This cover closes the rear top of a folding quadcopter and holds its battery latch. Millimetres: x sideways, y aft of centre, z up from the pods' soles. Needed: 200,000 a year.

- Lower shell: seam at z 27, outline (±26, -24), (±25.2, 39), (±16.2, 48.6), tail to (±16.2, 60.5); stubs 21 wide, narrowing to 18.6 at the posts. Screws of 1.7 mm from below at (±19.6, -16) and (±19.6, 21), through recesses 3.8 wide, 1 deep.
- Hood: joint from (±26, -24) to (±16, -39.7) and across, 0.3 gap.
- Arm posts at (±51.8, 64.7), tops at z 31.6, recessed 3.5 wide, 0.9 deep, for 1.7 x 7 screws from above. Arms 15.2 wide swing 136° beneath, toward the waist. Each has a notch in its top, from 7.7 off the fold axis outward and down to z 29.6, for a nib on the lug that stops it when open.
- Battery latch: barb 10 wide, face at y 59.15, top at z 28; it must catch.
- Button at (0, -34): 9.2 round, with a neck 5.6 wide running forward to the joint; flange top at z 45.8, to float 0.6.
- Plugs inside reach z 40; folded propellers pass at z 52.

Everything here can be formed along one line of pull, so the canopy is an ABS moulding from two plates, with 1 mm walls and 1.2 mm flanks for the hand.

The tail's rear wall runs down to the seam at z 27. The latch's barb stands 1 mm higher and catches behind it, so the wall itself is the keeper. The deck above is 1.6 mm thick to stiffen that corner.

The button's hole leaves 0.2 mm all round and opens into the joint, where the neck ends. A collar round it reaches down to z 46.4. That gives the flange its 0.6 mm of float and keeps the button captive.

Four bosses with spigots enter the lower shell's recesses and place the cover before the screws go in. Each pivot lug has its own spigot in the post, and a well for the screw's head. The arm windows lean 3° so that the mould shuts on itself. The stop nib under each lug starts 8.2 mm from the fold axis, which puts it wholly under the wall above it. If it started at 7.9, it would stand 0.2 mm inside that wall, and the ledge would catch on the core as it draws. The arm's notch begins at 7.7, so it clears the nib's inner face by 0.5 mm. The roof falls toward the tail and stays under the folded blades.

CAD program (build123d, mm):

```python
"""Canopy."""

from functools import cache
from math import atan2, copysign, cos, degrees, radians, sin, tan
from build123d import *

ROTOR_XY = 93
ARM_LONG = 50  # fold axis to rotor axis
ARM_ANGLE = 34.5  # from the x axis
PIVOT_X = ROTOR_XY - ARM_LONG * cos(radians(ARM_ANGLE))
PIVOT_Y = ROTOR_XY - ARM_LONG * sin(radians(ARM_ANGLE))
CORNERS = {"front left": (1, -1), "rear left": (1, 1), "rear right": (-1, 1), "front right": (-1, -1)}
SEAM = 27  # all shells part at this height
WALL, FLANK_WALL, DECK_WALL = 1, 1.2, 1.6  # thicker where a hand grips the body, and over the battery's latch
DRAFT = 2
RIB_DRAFT = 0.7
SHUT_DRAFT = 3  # of a window's edges, along which the mould's halves shut on each other
FILLET = WALL / 2
GAP = 0.1
PLAY = 0.2
PILOT_DRAFT, PILOT_DEEP = 0.6, 14
BIG_PILOT = 1.4
BIG_CLEAR = 1.9
ROOF = [(-100, 16.6, 39, 0.4, 0.3), (-80, 16.3, 43.6, 0.8, 0.42), (-60, 16, 46.6, 1.1, 0.55), (-40, 16, 48.2, 1.3, 0.6),
        (-20, 15.8, 48.4, 1.3, 0.58), (0, 15.4, 47.6, 1.2, 0.58), (26, 14.8, 45.5, 0.9, 0.56), (54, 13.6, 41.2, 0.5, 0.56)]
SPINE_FROM, SPINE_STEP = -32, 1.4  # behind this y the crown stands ever more proud of the shoulders
NOSE, CHEEK, WAIST = (16.7, -96), (30, -80), (26, -24)
FLANK = [CHEEK, (31.8, -62), (33.3, -36), WAIST, (25.2, 39), (13, 52)]
RAMP = [(45, 44), (51, 38)]  # y, z: the roof runs down to the tail deck
TAIL_HALF, TAIL_Y, TAIL_TOP, TAIL_DRAFT = 16.2, 60.5, 37.4, 10
HOOD_EDGE = (16, -39.7)  # the seam between hood and canopy runs across to here, then out to the waist
HOOD_GAP = 0.3
CHIN_HALF = 14.8
CHIN_FRONT = -87.5
CHIN_Z = 17.4
BAND_END = -81.5
BROW = [(NOSE[1], 38.7), (BAND_END, 36.8)]  # y, z: the nose band's top edge
BAND_SCREW = (21, -72.5)
SHELL_SCREWS = [BAND_SCREW, (26, -39), (19.6, -16), (19.6, 21)]
BOSS_D = 3.6
BOSS_SPIGOT = 1  # hood, canopy and nose band reach this deep into the lower shell's bosses
LUG_R, STUB_ROOT_HALF, STUB_LONG, STUB_TOP, STUB_EDGE = 9.3, 10.7, 48, 36, 1.3
FORK_LOW, FORK_HIGH = 22.7, 31.6  # the detent holds the arm up against the top lug
WINDOW_IN, WINDOW_OUT = 23.5, 4  # how far the fork is open, toward the waist and away from it
PIVOT_WELL, PIVOT_BOSS_D, PIVOT_SEAT = 4.2, 6.6, 33.3
PIVOT_SPIGOT_D, PIVOT_SPIGOT_L = 3.4, 0.8  # centres the top lug in the post
STOP_R, STOP_FROM, STOP_TO, STOP_Z = 8.2, 47, 76, 29.8  # the nib that lies in the arm's notch when it is open; it starts under the lug's wall, so the core draws clear
SQUEEZE = 0.2
CAMERA_Y, CAMERA_Z, CAMERA_TILT = -83, 21, 45
BARREL_HALF = 9
TRUNNION_D = 4
CAMERA_CORD = 1
CAMERA_TAB_X = (2, 6)
CAMERA_TAB_R = 8.6
BUTTON_Y = -34
BUTTON_R = 4.6
BUTTON_NECK = 5.6
BOARD_TOP = 31


def slope(angle):
    return tan(radians(angle))


def polar(r, angle, u=0):
    return u + r * cos(radians(angle)), r * sin(radians(angle))


def both_sides(points):
    return [(side * x, y) for x, y in points for side in (1, -1)]


def arm_place(corner):
    sx, sy = CORNERS[corner]
    return Pos(sx * PIVOT_X, sy * PIVOT_Y) * Rot(0, 0, degrees(atan2(sy * sin(radians(ARM_ANGLE)), sx * cos(radians(ARM_ANGLE)))))


def hand(corner):
    """+1 where the arm folds clockwise and its rotor turns anticlockwise, seen from above."""
    return CORNERS[corner][0] * CORNERS[corner][1]


def plan(points, z, inset=0):
    """A symmetric outline at height z, from the corners of its +x half."""
    with BuildSketch(Plane.XY.offset(z)) as sketch:
        Polygon(*points, *[(-x, y) for x, y in reversed(points)], align=None)
        if inset:
            offset(amount=-inset, kind=Kind.INTERSECTION)
    return sketch.sketch


def block(x0, x1, y0, y1, z0, z1, draft=0):
    """A rib or pocket with these sides at z0, narrowing toward z1."""
    with BuildPart() as part:
        with BuildSketch(Plane.XY.offset(z0)):
            with Locations(((x0 + x1) / 2, (y0 + y1) / 2)):
                Rectangle(abs(x1 - x0), abs(y1 - y0))
        if draft:
            with BuildSketch(Plane.XY.offset(z1)):
                with Locations(((x0 + x1) / 2, (y0 + y1) / 2)):
                    Rectangle(*(abs(size) - 2 * abs(z1 - z0) * slope(draft) for size in (x1 - x0, y1 - y0)))
            loft(ruled=True)
        else:
            extrude(amount=z1 - z0)
    return part.part


def peg(d, z0, z1, draft=0, at=(0, 0)):
    """A boss or core pin of diameter d at z0, narrowing toward z1."""
    with BuildPart() as part:
        with BuildSketch(Plane.XZ):
            Polygon((0, z0), (d / 2, z0), (d / 2 - abs(z1 - z0) * slope(draft), z1), (0, z1), align=None)
        revolve(axis=Axis.Z)
    return part.part.moved(Location(at))


def lead_in(d, z, way, size=0.3, at=(0, 0)):
    """The chamfer at the mouth of a bore of diameter d that runs from z along way."""
    return peg(d + 2 * size, z, z + way * (size + 0.1), 45, at)


def sector(r0, r1, a0, a1, z0, z1, draft=0):
    """Part of a ring, with these sizes at z0, narrowing toward z1."""
    with BuildPart() as part:
        with BuildSketch(Plane.XY.offset(z0)):
            Polygon((0, 0), *[polar(2 * r1, min(a0, a1) + k * abs(a1 - a0) / 3) for k in range(4)], align=None)
            Circle(r1, mode=Mode.INTERSECT)
            Circle(r0, mode=Mode.SUBTRACT)
        extrude(amount=z1 - z0, taper=draft)
    return part.part


def across(points, half, x=0):
    """A side profile (y, z), drawn across the body to both sides of x."""
    with BuildPart() as part:
        with BuildSketch(Plane.YZ.offset(x)):
            Polygon(*points, align=None)
        extrude(amount=half, both=True)
    return part.part


def corners(shape, hollow=True, turn=50):
    """The edges at which two faces meet in a hollow corner, or a proud one, of more than turn degrees."""
    beside = {}
    for face in shape.faces():
        for edge in face.edges():
            beside.setdefault(edge, []).append(face)
    normals = {edge: [face.normal_at(edge @ 0.5) for face in faces] for edge, faces in beside.items() if len(faces) == 2}
    return [edge for edge, (a, b) in normals.items() if a.get_angle(b) > turn and (a.cross(edge % 0.5).dot(b) > 0) == hollow]


def boss(d, floor, top, at=(0, 0), radius=FILLET):
    """A boss of diameter d at its top, with draft and a rounded root, on a floor or under a ceiling."""
    root, sunk = d / 2 + abs(top - floor) * slope(RIB_DRAFT), floor - copysign(WALL / 2, top - floor)
    with BuildPart() as part:
        with BuildSketch(Plane.XZ) as section:
            Polygon((0, sunk), (root + radius, sunk), (root + radius, floor), (root, floor), (d / 2, top), (0, top), align=None)
            fillet(section.vertices().sort_by_distance((root, floor, 0))[0], radius)
        revolve(axis=Axis.Z)
    return part.part.moved(Location(at))


@cache
def roof(depth=0):
    """All that lies more than depth under the crowned, creased roof."""
    edge, base = 38, 15
    with BuildPart() as part:
        for y, half, crease, crown, fall in ROOF:
            z = crease - 1.12 * depth
            eaves = z - fall * (edge - half)
            with BuildSketch(Plane.XZ.offset(-y)):
                with BuildLine():
                    ThreePointArc((-half, z), (0, z + crown), (half, z))
                    Polyline((half, z), (edge, eaves), (edge, base), (-edge, base), (-edge, eaves), (-half, z))
                make_face()
        loft()
        for side in (1, -1):
            for y, half, crease, _, fall in ROOF:
                z, step = crease - 1.12 * depth, SPINE_STEP * (y - SPINE_FROM) / (ROOF[-1][0] - SPINE_FROM)
                corners = [(half - depth - 0.8, z + 3), (half - depth + 0.2, z - step + depth * fall / 3), (edge + 1, z - fall * (edge + 1 - half) - step / 2), (edge + 1, z + 3)]
                with BuildSketch(Plane.XZ.offset(-y)):
                    Polygon(*[(side * x, height) for x, height in corners][::side], align=None)
            loft(mode=Mode.SUBTRACT)
    return part.part


@cache
def stub(end, inset=0):
    """Half a stub, from the seam up or down to the height end."""
    way = 1 if end > SEAM else -1
    flare = degrees(atan2(STUB_ROOT_HALF - LUG_R, STUB_LONG))
    with BuildPart() as part:
        with BuildSketch(Plane.XY.offset(SEAM)):
            with BuildLine():
                lug = CenterArc((0, 0), LUG_R - inset, flare - 90, 180 - 2 * flare)
                Polyline(lug @ 1, *[(-STUB_LONG, side * (lug @ 1).Y + side * (STUB_LONG + (lug @ 1).X) * slope(flare)) for side in (1, -1)], lug @ 0)
            make_face()
        extrude(amount=end - SEAM - way * inset, taper=DRAFT)
        chamfer(part.faces().sort_by(Axis.Z)[-1 if way > 0 else 0].edges(), STUB_EDGE - 0.6 * inset)
    return part.part


@cache
def top_body(inset=0):
    """The body above the seam; with an inset, the room in it."""
    (y0, z0), (y1, z1) = RAMP
    with BuildPart() as part:
        extrude(plan([NOSE, *FLANK], SEAM, inset * FLANK_WALL / WALL), 25, taper=DRAFT)
        add(roof(inset), mode=Mode.INTERSECT)
        add(across([(y0 - 5, z0 + 5 - 1.4 * inset), (y1 + 5, z1 - 5 - 1.4 * inset), (y1 + 5, z0 + 5)], 40), mode=Mode.SUBTRACT)
        extrude(plan([(TAIL_HALF, 36), (TAIL_HALF, TAIL_Y)], SEAM, inset), TAIL_TOP - SEAM - inset * DECK_WALL / WALL, taper=TAIL_DRAFT)
        with Locations(*map(arm_place, CORNERS)):
            add(stub(STUB_TOP, inset))
    return part.part


@cache
def fork(side):
    """The opening between a stub's lugs, in which the arm swings; it is widest at the seam."""
    reach = LUG_R + 3
    with BuildPart() as part:
        for end in (FORK_LOW, FORK_HIGH):
            add(block(-WINDOW_IN, reach, 0, -side * reach, end, SEAM, -SHUT_DRAFT))
            add(block(-WINDOW_OUT, reach, -reach, reach, end, SEAM, -SHUT_DRAFT))
    return part.part


def under_brow(gap=0):
    """The room that the nose band takes out of the hood."""
    (y0, z0), (y1, z1) = BROW
    ahead, lean = 14, (z1 - SEAM + 1) * slope(SHUT_DRAFT)
    return across([(y0 - ahead, SEAM - 1), (y1 + gap + lean, SEAM - 1), (y1 + gap, z1 + gap), (y0 - ahead, z0 + gap + ahead * (z0 - z1) / (y1 - y0))], CHEEK[0] + ahead)


def hood_side(shift):
    """All ahead of the seam between hood and canopy, which cuts the flank square."""
    (x0, y0), (x1, y1) = HOOD_EDGE, WAIST
    with BuildPart() as part:
        extrude(plan([(80, -110), (80, y1), (x1 - FLANK_WALL - 0.6, y1), (x0, y0)], 0, -shift), 60)
    return part.part


def button_outline(grow, z):
    with BuildSketch(Plane.XY.offset(z)) as sketch:
        with Locations((0, BUTTON_Y)):
            Circle(BUTTON_R + grow)
            Rectangle(BUTTON_NECK + 2 * grow, BUTTON_Y - HOOD_EDGE[1] - GAP + grow, align=(Align.CENTER, Align.MAX))
    return sketch.sketch


CAMERA_GAP = BARREL_HALF + CAMERA_CORD * (1 - SQUEEZE) - GAP  # the draft of both faces adds the last tenth
SEAT_R = (TRUNNION_D + PLAY) / 2
CAMERA_STOP = Vector(0, CAMERA_TAB_R, 0).rotate(Axis.X, CAMERA_TILT) + Vector(0, CAMERA_Y, CAMERA_Z)
BUTTON_SEAT = 46.4  # underside of the collar round the button


@cache
def top_shell():
    """Hood and canopy before the seam parts them."""
    with BuildPart() as inside:
        for at in both_sides(SHELL_SCREWS):
            foot = SEAM + WALL if at[1] == BAND_SCREW[1] else SEAM - BOSS_SPIGOT
            add(peg(BOSS_D, foot, 52, -RIB_DRAFT, at))
            add(block(at[0], copysign(FLANK[2][0], at[0]), at[1] - 0.55, at[1] + 0.55, BOARD_TOP, 52, -RIB_DRAFT))  # ties the boss to the flank
            add(peg(BIG_PILOT, foot, foot + PILOT_DEEP, PILOT_DRAFT, at) & roof(WALL), mode=Mode.SUBTRACT)
        with Locations(*map(arm_place, CORNERS)):
            add(boss(PIVOT_BOSS_D, STUB_TOP - WALL, FORK_HIGH))
            add(peg(PIVOT_SPIGOT_D, FORK_HIGH, FORK_HIGH - PIVOT_SPIGOT_L, 12))
        # two fingers keep the camera's trunnions in their seats, and a third ends its tilt
        for side in (1, -1):
            add(block(side * (CAMERA_GAP + 0.7), side * (CAMERA_GAP + 2.2), CAMERA_Y - 1.85, CAMERA_Y + 1.85, CAMERA_Z + 1.1, 52, -RIB_DRAFT))
        with Locations((0, CAMERA_Y, CAMERA_Z)):
            Cylinder(SEAT_R + GAP, 2 * CHIN_HALF, rotation=(0, 90, 0), mode=Mode.SUBTRACT)
        add(block(-CAMERA_TAB_X[0] - 1.4, -CAMERA_TAB_X[1] + 1.4, CAMERA_STOP.Y - 2, CAMERA_STOP.Y + 1.6, CAMERA_STOP.Z, 52, -RIB_DRAFT))
        extrude(button_outline(PLAY + WALL + GAP, BUTTON_SEAT + 5), -5, taper=1)
        add(block(-8, 8, HOOD_EDGE[1] + HOOD_GAP / 2, HOOD_EDGE[1] - 3, BUTTON_SEAT - 1, 52), mode=Mode.SUBTRACT)
        add(top_body(WALL / 2) + block(-CHEEK[0], CHEEK[0], CHIN_FRONT, TAIL_Y, CHIN_Z, SEAM + 0.5), mode=Mode.INTERSECT)
    with BuildPart() as room:  # the low step beside the spine stays as it is
        add(top_body(WALL))
        fillet([edge for edge in corners(room.part, hollow=False) if edge.center().Z > SEAM + GAP and edge.length < RAMP[0][0] - WAIST[1]], FILLET)
    with BuildPart() as part:
        add(top_body())
        roots = [edge for edge in corners(part.part) if edge.center().Z < STUB_TOP + GAP and edge.length > 2 * STUB_EDGE]
        fillet([edge for edge in roots if edge.center().Y < 0 or edge.center().Z < STUB_TOP - GAP], FILLET)  # of the stubs; the rear ones' tops run on into the deck
        add(room.part, mode=Mode.SUBTRACT)
        add(under_brow(PLAY), mode=Mode.SUBTRACT)
        for corner in CORNERS:
            with Locations(arm_place(corner)):
                add(fork(hand(corner)), mode=Mode.SUBTRACT)
                add(sector(STOP_R, LUG_R - PLAY, hand(corner) * STOP_FROM, hand(corner) * STOP_TO, STOP_Z, FORK_HIGH + 0.5))
        add(inside.part)
        with Locations(*map(arm_place, CORNERS)):
            add(peg(PIVOT_WELL, PIVOT_SEAT, STUB_TOP + 1, -DRAFT), mode=Mode.SUBTRACT)
            add(peg(BIG_CLEAR, FORK_HIGH - PIVOT_SPIGOT_L, STUB_TOP), mode=Mode.SUBTRACT)
    return part.part


with BuildPart() as canopy:
    add(top_shell())
    add(hood_side(HOOD_GAP / 2), mode=Mode.SUBTRACT)
    extrude(button_outline(PLAY, BUTTON_SEAT - 1), 7, taper=1, mode=Mode.SUBTRACT)
    add(lead_in(2 * (BUTTON_R + PLAY), BUTTON_SEAT, 1, at=(0, BUTTON_Y)), mode=Mode.SUBTRACT)

result = canopy.part
```
